Behind a titrator's exchangeable burette stands the motor that turns its valve. This part holds motor and pump board. Origin: syringe axis at the dock's top; y to the rear; mm.

- Dock: M4 inserts at (±13, 58); wires rise at x 8 to 21, y 65 to 75.
- Burette: slides in as far as y 31; valve axis at z 113.
- Motor, shaft on that axis: face y 47.2; ears 49 × 7, holes x ±21, z 105; can 35 across at z 105.
- Coupling: 10 across, vane radius 18, from y 32.3. Its lug, 3 wide, reaching radius 12.5, at y 34.7 to 36.7, must stop 53° either side of upright against 150 N mm.
- Board: 40 wide, z 24 to 100, front y 39, holes x ±16, z 28 and 90.
- Rear cover: screws at x 0, z 10.5 and 131, seated at y 48; its rim meets the tower's at y 77.
- Wiped with ethanol.
- 1,500 a year.

Motor and board are screwed in from behind, so the tower is a shell open to the rear, which also lets the mould's core draw out. It is injection moulded in PC-ABS V0 with 2.5 mm walls.

- The column is 50 mm wide and gives the 40 mm board about 2 mm on each side. The motor's ears reach 26 mm from the valve axis, so the head is round and 58 mm across.
- Bosses hold the motor 12.7 mm off the front wall. The board's upper end passes between, with 6.6 mm free behind it.
- Two pegs, 3 mm thick and 10.5 mm from the axis, stop the coupling's lug. The lug presses 10.1 mm out with 150 / 10.1 = 15 N, at most 2.2 mm from the wall: 15 × 2.2 / 2.65 = 12 MPa.
- The front wall stands 1 mm behind the burette, with a 10.5 mm hole for the coupling.
- A notch in the sole lets the wires through.

CAD program (CadQuery, mm):

```python
"""Tower. The dock's top lies at z = 160, so z reads 160 more here than in the text above."""

import math

import cadquery as cq

DRAFT = 0.6
COVER_WALL = 2.5
SIDES = (-1, 1)
PILOT = {2.2: 1.75, 3.5: 2.8}  # holes for thread-forming screws
DOCK_Z = 160
VALVE_Z, TOWER_HALF, HEAD_R, TOWER_Y = 273, 25, 29, (32, 77, 82)
TOWER_SCREWS = [(s * 13, 58) for s in SIDES]
VALVE_MOTOR_Y = 48
VALVE_CAN_OFF = 8
VALVE_EAR_PITCH = 42
VALVE_MOTOR_EARS = [(s * VALVE_EAR_PITCH / 2, VALVE_Z - VALVE_CAN_OFF) for s in SIDES]
COVER_SCREWS = [(0, 291), (0, 170.5)]
PUMP_BOARD_Y = 39
PUMP_BOARD_HOLES = [(s * 16, z) for s in SIDES for z in (188, 250)]
COUPLING_D = 10
LOST_TURN = 8


def slope(degrees):
    return math.tan(math.radians(degrees))


def polar(r, angle):
    return r * math.cos(math.radians(angle)), r * math.sin(math.radians(angle))


def facing_rear(y):
    """A plane across Y whose sketches read (x, z); a negative extrusion runs to the rear."""
    return cq.Workplane("XZ", origin=(0, y, 0))


def rearward(d, points, tip, root):
    """Bosses or holes along Y at (x, z): d across at the tip, widening toward the root."""
    length = abs(root - tip)
    pin = cq.Solid.makeCone(
        d / 2, d / 2 + length * slope(DRAFT), length, cq.Vector(0, 0, 0), cq.Vector(0, 0, tip - root)
    )
    return facing_rear(tip).pushPoints(points).eachpoint(lambda loc: pin.moved(loc), True)


def cored(d, points, floor, mouth):
    """Drafted holes that are d across half way down."""
    return rearward(d - abs(mouth - floor) * slope(DRAFT), points, floor, mouth)


WIRE_WAY = (8, 21), (65, 75)


def tower_half(y):
    return TOWER_HALF - abs(TOWER_Y[1] - y) * slope(DRAFT)


def tower_section(y, inset, top=VALVE_Z):
    floor = DOCK_Z + inset + (abs(TOWER_Y[1] - y) * slope(DRAFT) if inset else 0)
    half = tower_half(y) - inset
    return [(-half, floor), (half, floor), (half, top), (-half, top)]


def tower_body(inset):
    front, rear, r = TOWER_Y[0] + inset, TOWER_Y[1] + inset, HEAD_R - inset
    column = (
        facing_rear(front)
        .polyline(tower_section(front, inset))
        .close()
        .workplane(offset=front - rear)
        .polyline(tower_section(rear, inset))
        .close()
        .loft(ruled=True)
        .edges("<Y")
        .edges("<X or >X")
        .fillet(3.5 - inset)
    )
    # an (r, y) profile turned about the valve's axis
    head = (
        cq.Workplane("XY", origin=(0, 0, VALVE_Z))
        .polyline([(0, front), (r - 4, front), (r - 0.45, front + 5), (r, rear), (0, rear)])
        .close()
        .revolve(360, (0, 0, 0), (0, 1, 0))
        .edges("%CIRCLE")
        .edges(">>Y[1]")
        .fillet(8 - inset)
    )
    return column.union(head)


STOP_PEGS = [(x, VALVE_Z + z) for x, z in (polar(10.5, 90 + s * (61.6 + LOST_TURN)) for s in SIDES)]


def tower_floor_holes():
    return (
        cq.Workplane("XY", origin=(0, 0, DOCK_Z - 1))
        .pushPoints(TOWER_SCREWS)
        .circle(4.5 / 2)
        .extrude(COVER_WALL + 1.6)
    )


def wire_notch():
    (x0, x1), (y0, _) = WIRE_WAY
    return cq.Workplane("XY").box(x1 - x0, TOWER_Y[2] - y0, 4, centered=False).translate((x0, y0, DOCK_Z))


def make_tower():
    wall = TOWER_Y[0] + COVER_WALL
    tower = tower_body(0).cut(tower_body(COVER_WALL))

    ear_limit = tower_body(1)
    for k in (1, 1.1):
        ears = rearward(7, [(x * k, z) for x, z in VALVE_MOTOR_EARS], VALVE_MOTOR_Y - 0.8, wall - 1)
        tower = tower.union(ear_limit.intersect(ears))

    pump_pilots = (
        facing_rear(PUMP_BOARD_Y).pushPoints(PUMP_BOARD_HOLES).circle(PILOT[2.2] / 2).extrude(5.5)
    )
    coupling_hole = (
        facing_rear(wall).moveTo(0, VALVE_Z).circle((COUPLING_D + 0.5) / 2).extrude(COVER_WALL)
    )
    return (
        tower.union(rearward(7, COVER_SCREWS, VALVE_MOTOR_Y, wall - 1))
        .union(rearward(4.5, PUMP_BOARD_HOLES, PUMP_BOARD_Y, wall - 1))
        .union(rearward(3, STOP_PEGS, wall + 5, wall - 1))
        .cut(cored(PILOT[3.5], VALVE_MOTOR_EARS + COVER_SCREWS, wall, VALVE_MOTOR_Y))
        .cut(pump_pilots)
        .cut(coupling_hole)
        .cut(tower_floor_holes())
        .cut(wire_notch())
    )


result = make_tower()
```
